A prosthetic thumb has a rigid aluminium core, and you are to give it a soft, grippy outside. It presses against two fingertips with up to 50 N.

Positions are from the thumb's pivot, as (towards the palm, towards the tip). The core is a blade 6 mm thick that leans 7.5° sideways. Its gripping edge runs from (28, 33) to (34, 56.5), where the blade ends. Around the pivot, frame ears with a radius of 4.5 mm swing past and must stay free.

The two fingertips stand side by side with a gap of about 5 mm, and the blade's tip points at the middle of that gap. The thumb must touch both. A silicone glove is pulled over it, with room for about 17 by 13 mm at the tip, and must not drag your part off. 1,000 a year.

The thumb pushes into a gap, so width comes first. At the tip the cover is 12 mm wide, which laps each fingertip by about 3.5 mm, and it still fits inside the glove.

It is clear TPU, moulded straight over the finished core. A loose sleeve would have to stretch over the bent blade and could be pulled off with the glove; this one shrinks onto the metal and grips it all round. The mould's parting rises with the blade's lean.

About 2 mm of TPU lies over the middle of the gripping edge, 1.2 to 1.7 mm over its two corners, near which the fingertips bear, 2.5 to 3 mm on the blade's sides and nearly 3 mm beyond its end. That is enough to give under 50 N without the metal coming through. The oval section leaves no edge to cut the glove, and the tip is rounded at 2.2 mm.

The open end stays 7 mm from the pivot, clear of the 4.5 mm ears. A bead 0.4 mm high stiffens its mouth.

CAD program (CadQuery, mm):

```python
"""Thumb cover."""

import math
import cadquery as cq

ROUND = "round"  # marks a node of an outline that is the centre of a round end


def polar(radius, angle, centre=(0, 0)):
    return (centre[0] + radius * math.cos(math.radians(angle)), centre[1] + radius * math.sin(math.radians(angle)))


LEVER = (-4.5, -12.5)  # coupler pin, from the thumb pivot
THUMB_STEP = (6, 4, 9)  # centre and radius of the step from root to blade
THUMB_ROOT_T = 4.5
THUMB_T = 6
THUMB_CORE = [(*LEVER, 4, ROUND), (12, -2, 30), (23.5, 14.5, 30), (35.7, 31, 8), (37.8, 56.5, 1.6), (34.3, 56.5, 1.6), (28.3, 33, 8), (15.5, 19.5, 30), (0, 0, 4.5, ROUND)]
THUMB_WAY, THUMB_SET_AT, THUMB_SET, THUMB_SET_R = 56, 17, 7.5, 18
THUMB_COVER = [(0.5, 9, 13.5, -3, 7, 6.5), (14, 20.7, 25.2, 13.7, 5.8, 5.8), (26.5, 33.7, 37.4, 30.5, 5.5, 5.5), (33, 59.5, 39.7, 59, 6, 6)]
COVER_FULL, COVER_KNEE, COVER_TIP_R = (2.6, 4), 3, 2.2  # fullness at a row's first and second point (2 is an ellipse), half the length of a blend, radius at the tip
LIP_HIGH, LIP_W = 0.4, 0.8  # the bead round the mouth of each cover


def outline(*nodes):
    """A closed wire, counter-clockwise through corners (x, y, fillet) and round ends (x, y, radius, ROUND)."""
    centres, radii = [cq.Vector(*n[:2]) for n in nodes], [n[2] if n[-1] == ROUND else 0 for n in nodes]
    sides = []
    for k, centre in enumerate(centres):
        run = centre - centres[k - 1]
        turn = math.acos((radii[k - 1] - radii[k]) / run.Length)
        out = cq.Vector(*polar(1, math.degrees(math.atan2(run.y, run.x) - turn)))
        sides.append([centres[k - 1] + out * radii[k - 1], centre + out * radii[k]])
    ways = [(b - a).normalized() for a, b in sides]
    for k, node in enumerate(nodes):
        after = (k + 1) % len(nodes)
        back = 0 if radii[k] else node[2] * math.tan(ways[k].getAngle(ways[after]) / 2)
        sides[k][1] -= ways[k] * back
        sides[after][0] += ways[after] * back
    path = cq.Workplane("XY").moveTo(sides[0][0].x, sides[0][0].y)
    for k, (_, end) in enumerate(sides):
        start = sides[(k + 1) % len(sides)][0]
        path = path.lineTo(end.x, end.y).tangentArcPoint((start.x, start.y), relative=False)
    return path.close()


THUMB_BEND = math.radians(THUMB_SET) * (THUMB_SET_R + THUMB_T / 2)


def beyond(along):
    """All that lies past the plane across the flat thumb, so far into its bend."""
    plane = cq.Plane(origin=(*polar(THUMB_SET_AT + along, THUMB_WAY), 0), xDir=(0, 0, 1), normal=(*polar(1, THUMB_WAY), 0))
    return cq.Workplane(plane).rect(200, 200).extrude(200)


def set_over(shape, along):
    """What lies so far into the bend on the flat thumb, taken to its place on the bent one."""
    start = cq.Vector(*polar(THUMB_SET_AT, THUMB_WAY), THUMB_T + THUMB_SET_R)
    end = start + cq.Vector(*polar(1, THUMB_WAY - 90), 0)
    return shape.translate(cq.Vector(*polar(-along, THUMB_WAY), 0)).rotate(start, end, THUMB_SET * along / THUMB_BEND)


def make_thumb_core():
    flat = outline(*THUMB_CORE).extrude(THUMB_T)
    nearest = cq.selectors.DirectionMinMaxSelector(cq.Vector(*polar(1, THUMB_WAY), 0), False)
    cuts = [(along, flat.intersect(beyond(along)).faces(nearest).wires().val()) for along in (0, THUMB_BEND / 2, THUMB_BEND)]
    bend = cq.Solid.makeLoft([set_over(wire, along) for along, wire in cuts])
    blade = set_over(flat.intersect(beyond(THUMB_BEND)), THUMB_BEND)

    # the root is milled thinner: all below a round step
    x, y, radius = THUMB_STEP
    root = (
        cq.Workplane("XY", origin=(x, y, THUMB_ROOT_T))
        .circle(radius)
        .extrude(THUMB_T)
        .moveTo(0, -2.5 * radius)
        .rect(4 * radius, 5 * radius)
        .extrude(THUMB_T)
    )
    return flat.cut(beyond(0)).union(cq.Workplane(obj=bend)).union(blade).cut(root)


def core_middle(at):
    """The height of the core's middle plane at a place on its outline."""
    along = at.dot(cq.Vector(*polar(1, THUMB_WAY)))
    return THUMB_T / 2 + (along - THUMB_SET_AT - THUMB_BEND / 2) * math.tan(math.radians(THUMB_SET))


def cover_section(row, inset=0):
    """An oval across the thumb, rounder at the row's first point and fuller at its second.

    The row begins at the thumb's gripping side.
    """
    first, second, (below, above) = cq.Vector(*row[:2]), cq.Vector(*row[2:4]), row[4:]
    half = (second - first) * 0.5 - (second - first).normalized() * inset

    def place(angle):
        u, v = polar(1, angle)
        full = COVER_FULL[u > 0]
        size = (abs(u) ** full + abs(v) ** full) ** (-1 / full)
        at = (first + second) * 0.5 + half * (u * size)
        return cq.Vector(at.x, at.y, core_middle(at) + ((above if v > 0 else below) - 1.3 * inset) * v * size)

    return cq.Wire.assembleEdges(
        [cq.Edge.makeSpline([place(a + 15 * k) for k in range(13)], parameters=list(range(13))) for a in (90, 270)]
    )


def cover_body(rows):
    """The soft cover as a solid: lofted through its rows, blended at each knee, rounded at the tip and beaded at the mouth."""
    run = [0]
    for a, b in zip(rows, rows[1:]):
        run.append(run[-1] + math.dist(a[:4], b[:4]) / math.sqrt(2))

    def straight(s):
        k = min(max(sum(r <= s for r in run), 1), len(rows) - 1)
        return [a + (b - a) * (s - run[k - 1]) / (run[k] - run[k - 1]) for a, b in zip(rows[k - 1], rows[k])]

    def blended(s):
        return [sum(column) / 7 for column in zip(*(straight(s + COVER_KNEE * k / 3) for k in range(-3, 4)))]

    length = run[-1] - COVER_TIP_R
    count = round(length / 2.5)
    sections = [cover_section(blended(length * k / count)) for k in range(count + 1)]
    sections += [cover_section(blended(length + ahead), COVER_TIP_R - left) for left, ahead in (polar(COVER_TIP_R, a) for a in (30, 55, 80))]
    lip = [cover_section(blended(s), inset) for s, inset in ((0, -LIP_HIGH), (LIP_W, -LIP_HIGH), (3 * LIP_W, LIP_HIGH))]
    return cq.Workplane(obj=cq.Solid.makeLoft(sections)).union(cq.Workplane(obj=cq.Solid.makeLoft(lip, True)))


result = cover_body(THUMB_COVER).cut(make_thumb_core())
```
